- Carries a truck's drive unit under its steering bearing, and is turned by a pinion.
- Datum: steering axis, underside z = 0.
- Below: two upright 25 mm plates, centred at x ±55.5. In each, M10 threads at y ±35 and ±56, and 8 mm dowels at y ±72.
- Above: crossed roller bearing, 210 outside, 25 high, its underside at z = 20. Outer ring: twelve M8 screws from above on a 187 circle. The inner ring, inside 147, must stay free.
- Pinion: module 2.5, 20 teeth, axis 178.75 away, z 9 to 35.
- Cables and a bracket rise through the middle; the bracket has M6 screws at (±15, 52).
- A 12 mm stop pin stands at radius 130, at (-130, 0).
- Loads: 6.6 kN down, 480 N m steering peak, 2.1 kN m tilting in a skid.
- 200 a year.

The axis distance asks for 2 x 178.75/2.5 - 20 = 123 teeth. I cut them on the turntable itself, so there is no separate ring to centre and bolt on. C45 is turned from both sides and hobbed. The peak puts 480/0.154 = 3.1 kN on a tooth 20 mm wide, about 140 MPa at its root. It presses the flank with about 900 MPa; unhardened C45 bears that only now and then, and some 550 for good. Turning the standing wheel, with its tyre 75 mm wide, takes about 0.8 x 6.6 kN x 19 mm = 100 N m, which gives 410 MPa, so the teeth stay unhardened.

The disc is 32 mm thick. The bearing sinks 12 mm into it, inside the teeth, which saves that height. The recess centres the 210 mm ring, and a relief 158 wide and 1.5 deeper keeps the inner ring free.

The 20 mm floor takes the twelve M8 threads. Eight M10 heads are sunk 11 mm into it, below the bearing. In a skid, 2.1 kN m over 111 mm pulls 19 kN on four of them, 4.7 kN each.

The dowel holes are 8.03, a slip fit, so drive units can be exchanged. Cables pass a 70 mm bore with a chamfered lower edge.

CAD program (CadQuery, mm):

```python
"""Turntable."""

import math
import cadquery as cq

CLEAR = {3: 3.4, 4: 4.5, 5: 5.5, 6: 6.6, 8: 9, 10: 11, 12: 13.5}  # ISO 273 clearance holes
DOWEL_PLAY = 0.03


def sin(a):
    return math.sin(math.radians(a))


def cos(a):
    return math.cos(math.radians(a))


def polar(r, a, centre=(0, 0)):
    return centre[0] + r * cos(a), centre[1] + r * sin(a)


def grid(xs, ys):
    return [(x, y) for x in xs for y in ys]


def both(x):
    return -x, x


RING_M = 2.5
RING_Z = 123
PLATE_IN = 43
PLATE_T = 25
PLATE_SCREWS, PLATE_DOWELS = (*both(35), *both(56)), both(72)
TABLE_T, TABLE_RECESS, TEETH_W, TABLE_BORE = 32, 12, 20, 70
MAST_SCREWS = grid(both(15), (52,))
SLEW_OD = 210
SLEW_N = 12
SLEW_PCO = 187
SLEW_OUTER = [polar(SLEW_PCO / 2, 360 * k / SLEW_N) for k in range(SLEW_N)]
END_R, END_PIN = 130, 12


def half_tooth(m, z, r):
    """Half the angle that a full 20 degree involute tooth takes at radius r."""
    base = m * z / 2 * cos(20)
    roll = lambda r: math.degrees(math.tan(math.acos(base / r)) - math.acos(base / r))
    return 90 / z + roll(m * z / 2) - roll(max(r, base))


def teeth(plane, m, z):
    """Outline of an involute gear with a tooth on +x and 0.06 modules of backlash."""
    pitch = m * z / 2
    tip, root = pitch + m, pitch - 1.25 * m
    mid = pitch - 0.1 * m
    half = lambda r: half_tooth(m, z, r) - math.degrees(0.03 * m / pitch)
    gear = plane.moveTo(*polar(root, -half(root)))
    for a in (360 * k / z for k in range(z)):
        gear = (
            gear.threePointArc(polar(mid, a - half(mid)), polar(tip, a - half(tip)))
            .threePointArc(polar(tip, a), polar(tip, a + half(tip)))
            .threePointArc(polar(mid, a + half(mid)), polar(root, a + half(root)))
            .threePointArc(polar(root, a + 180 / z), polar(root, a + 360 / z - half(root)))
        )
    return gear.close()


TOP_DOWEL = (8, 14)
TABLE_SCREWS, TABLE_DOWELS = (grid(both(PLATE_IN + PLATE_T / 2), ys) for ys in (PLATE_SCREWS, PLATE_DOWELS))
TABLE_FLOOR, TABLE_HEAD, TABLE_SINK = TABLE_T - TABLE_RECESS, 18, 11

# bore and bearing recess, as (radius, z)
recess = (
    cq.Workplane("XZ")
    .polyline([
        (0, 0),
        (TABLE_BORE / 2 + 2, 0),
        (TABLE_BORE / 2, 2),
        (TABLE_BORE / 2, TABLE_FLOOR - 1.5),
        (158 / 2, TABLE_FLOOR - 1.5),
        (158 / 2, TABLE_FLOOR),
        (SLEW_OD / 2, TABLE_FLOOR),
        (SLEW_OD / 2, TABLE_T - 1),
        (SLEW_OD / 2 + 1, TABLE_T),
        (0, TABLE_T),
    ])
    .close()
    .revolve(360, (0, 0), (0, 1))
)

table = (
    teeth(cq.Workplane("XY", origin=(0, 0, TABLE_T - TEETH_W)), RING_M, RING_Z)
    .extrude(TEETH_W)
    .union(cq.Workplane("XY").circle(230 / 2).extrude(TABLE_T - TEETH_W))
    .cut(recess)
)

# holes through the floor
table = (
    table.copyWorkplane(cq.Workplane("XY", origin=(0, 0, TABLE_FLOOR)))
    .pushPoints(SLEW_OUTER)
    .hole(8)
    .pushPoints(TABLE_DOWELS)
    .hole(TOP_DOWEL[0] + DOWEL_PLAY)
    .pushPoints(MAST_SCREWS)
    .hole(6)
    .pushPoints(TABLE_SCREWS)
    .cboreHole(CLEAR[10], TABLE_HEAD, TABLE_SINK)
)

# end pin in the toothed rim
table = (
    table.copyWorkplane(cq.Workplane("XY", origin=(0, 0, TABLE_T)))
    .pushPoints([(-END_R, 0)])
    .hole(END_PIN, TEETH_W)
)

result = table
```
